At the front of each track on a caravan mover, a free-running wheel turns the belt back; 3,000 are needed a year. The belt wraps it at 53 mm radius with 14 teeth to a full circle, each 86 mm wide, 4.5 mm high and 13 mm long at the foot, with a guide horn 16 mm wide and 10 mm high in the middle. Two bearing hubs, 90.07 mm across and 15 mm wide, start 35 mm either side of the wheel's middle. Screw heads on the frame leave 111.5 mm of length, and in reverse both belt runs can pull 3.0 kN, or 6 kN together, in grit and water.

Fourteen equal grooves along the whole length suit an extrusion, and 3,000 pieces a year pay for its die. I choose 6061-T6, sawn to 110 mm and turned inside.

The grooves are 5 mm deep, 15 mm wide at the rim and 11.4 mm at the floor, so the belt's teeth enter freely. A turned groove 18 mm wide and 11 mm deep takes the horns with 1 mm to spare on each side and below.

The extruded bore is 77 mm. Each end is opened to 90 mm for 20 mm, which gives the hub a 0.07 mm press fit and a shoulder at the required 35 mm. This leaves 3 mm of metal under the tooth grooves and 3.5 mm under the horn groove. The pressed hubs support the rim near both ends, where the 6 kN goes into the bearings.

The part in FreeCAD (millimetres):

```python
"""Idler drum."""

import math

import FreeCAD as App
import Part
from FreeCAD import Vector

LEAD_IN = 0.5
WHEEL_R = 53
WHEEL_TEETH = 14
HORN_W = 16
HORN_H = 10
FRAME_X = 80.5  # from the mover's middle to the near face of the track frame
INNER_T = 2.5
INNER_X = FRAME_X + INNER_T
OUTER_X = 200
FRAME_W = OUTER_X - INNER_X
DRUM_L, IDLER_L, DRUM_BORE, DRUM_SEAT, DRUM_SEAT_L = FRAME_W - 2, FRAME_W - 7, 77, 90, 22.5
GROOVE_DEPTH, GROOVE_TOP, GROOVE_FOOT = 5, 15, 11.4
GUIDE_PLAY = 1  # beside and under the belt's horns


def rounded(corners):
    """A flat face through corners (u, v) or (u, v, radius)."""
    points = [Vector(c[0], c[1], 0) for c in corners]
    bends = []
    for i, corner in enumerate(corners):
        point = points[i]
        if len(corner) > 2 and corner[2]:
            radius = corner[2]
            back = (points[i - 1] - point).normalize()
            ahead = (points[(i + 1) % len(points)] - point).normalize()
            half = back.getAngle(ahead) / 2
            reach = radius / math.tan(half)
            middle = point + (back + ahead).normalize() * (radius / math.sin(half) - radius)
            bends.append((point + back * reach, middle, point + ahead * reach))
        else:
            bends.append((point,))
    edges = []
    for i, bend in enumerate(bends):
        edges.append(Part.LineSegment(bends[i - 1][-1], bend[0]).toShape())
        if len(bend) > 1:
            edges.append(Part.Arc(*bend).toShape())
    return Part.Face(Part.Wire(edges))


def turned(profile):
    """A solid of revolution about z through corners (radius, z)."""
    points = [Vector(r, 0, z) for r, z in profile]
    face = Part.Face(Part.makePolygon(points + points[:1]))
    return face.revolve(Vector(0, 0, 0), Vector(0, 0, 1), 360)


def ring(bore, outside, low, high):
    """A plain ring from low to high."""
    return turned([(bore / 2, low), (outside / 2, low), (outside / 2, high), (bore / 2, high)])


HUB_SEAT = DRUM_L / 2 - DRUM_SEAT_L


def disc(radius):
    """A flat round face about the origin."""
    return Part.Face(Part.Wire(Part.makeCircle(radius)))


def drum_section(bore=DRUM_BORE):
    """The extruded profile: a groove for each of the belt's teeth, the first on the x axis."""
    root = WHEEL_R - GROOVE_DEPTH
    groove = rounded([(root, -GROOVE_FOOT / 2, 1), (WHEEL_R, -GROOVE_TOP / 2), (WHEEL_R + 1, 0), (WHEEL_R, GROOVE_TOP / 2), (root, GROOVE_FOOT / 2, 1)])
    grooves = [groove.rotated(Vector(0, 0, 0), Vector(0, 0, 1), k * 360 / WHEEL_TEETH) for k in range(WHEEL_TEETH)]
    return disc(WHEEL_R).cut(grooves + [disc(bore / 2)]).Faces[0]


DRUM_GROOVE = (HORN_W / 2 + GUIDE_PLAY, WHEEL_R - HORN_H - GUIDE_PLAY)  # half width, radius


def wheel(length, inner_bore, outer_bore):
    """A length of the profile, grooved for the horns; each bore is a list of (radius, depth) from its mouth inward."""
    section, end = drum_section(), length / 2
    drum = section.translated(Vector(0, 0, -end)).extrude(Vector(0, 0, length))
    for turn, bore in zip((180, 0), (inner_bore, outer_bore)):
        tool = turned([(0, 0), (bore[0][0] + LEAD_IN, 0), *[(r, -depth) for r, depth in bore], (0, -bore[-1][1])])
        tool = tool.translated(Vector(0, 0, end)).rotated(Vector(0, 0, 0), Vector(1, 0, 0), turn)
        drum = drum.cut(tool)
    return drum.cut(ring(2 * DRUM_GROOVE[1], 3 * WHEEL_R, -DRUM_GROOVE[0], DRUM_GROOVE[0]))


def make_idler_drum():
    """Short enough to clear the screw heads on the frame."""
    bore = [(DRUM_SEAT / 2, LEAD_IN), (DRUM_SEAT / 2, IDLER_L / 2 - HUB_SEAT)]
    return wheel(IDLER_L, bore, bore)


result = make_idler_drum()
Part.show(result)
```
